A 45 kg control box hangs behind a 160 mm square column of a gantry loader, and a pair of ears takes its weight, one on each side of the column. Measure from the column's axis and the level of the box's top. The box's back is 80 mm behind the axis and its centre of mass about 222 mm behind. Each side of the column has four M8 threads, 42 mm before and behind the axis, at 2 and 40 mm below that level. A 10 mm gusset is welded upright on the middle of each side, and its lower end is 18 mm above that level. The ear has to join the box's 2 mm sheet top. It hangs indoors, in coolant mist; 60 ears a year.

Each ear takes about 220 N, 222 mm behind the column's axis. That is 49 N m on the four screws, under 0.4 kN each.

The load lies in the plane of the column's side, so a flat plate on edge is enough: 5 mm S235, laser cut, without a bend. Its long lower edge lies on the box's top for about 131 mm, which spreads the weld along the thin sheet. The two corners of that edge are left sharp so that it seats fully; the others are rounded to 3 mm.

Above the box's back the plate is about 105 high, where bending is only some 3.5 MPa, and it tapers to 8 mm at the tip. The part beside the column stops 2 mm short of the box's back. Under the gusset it rises only 15 mm above the box's top, which leaves a gap of 3 mm, so the gusset's weld must not run round its lower end.

The model, in CadQuery:

```python
"""Box ear, drawn flat: x to the rear from the column's axis, y up from the box's top, z through the thickness.

The heights in EAR and EAR_BOLTS are from the floor; the box's top is at BOX_Z + BOX_H.
"""

import cadquery as cq

CLEAR = {3: 3.4, 4: 4.5, 5: 5.5, 6: 6.6, 8: 9, 10: 11, 16: 17.5}
BOX_H = 430
BOX_Z = 1020
EAR_T = 5
EAR_BOLTS = [(y, z) for y in (-42, 42) for z in (1410, 1448)]
EAR = [(-62, 1395), (78, 1395), (78, 1450), (215, 1450), (215, 1458), (100, 1555), (75, 1555), (20, 1465), (-62, 1465)]


def from_top(points):
    return [(y, z - BOX_Z - BOX_H) for y, z in points]


def make_box_ear():
    return (
        cq.Workplane("XY")
        .polyline(from_top(EAR))
        .close()
        .extrude(EAR_T)
        # the two corners level with the box's top stay sharp
        .edges("|Z")
        .filter(lambda e: abs(e.Center().y) > 0.01)
        .fillet(3)
        .faces(">Z")
        .workplane(origin=(0, 0, EAR_T))
        .pushPoints(from_top(EAR_BOLTS))
        .hole(CLEAR[8])
    )


result = make_box_ear()
```
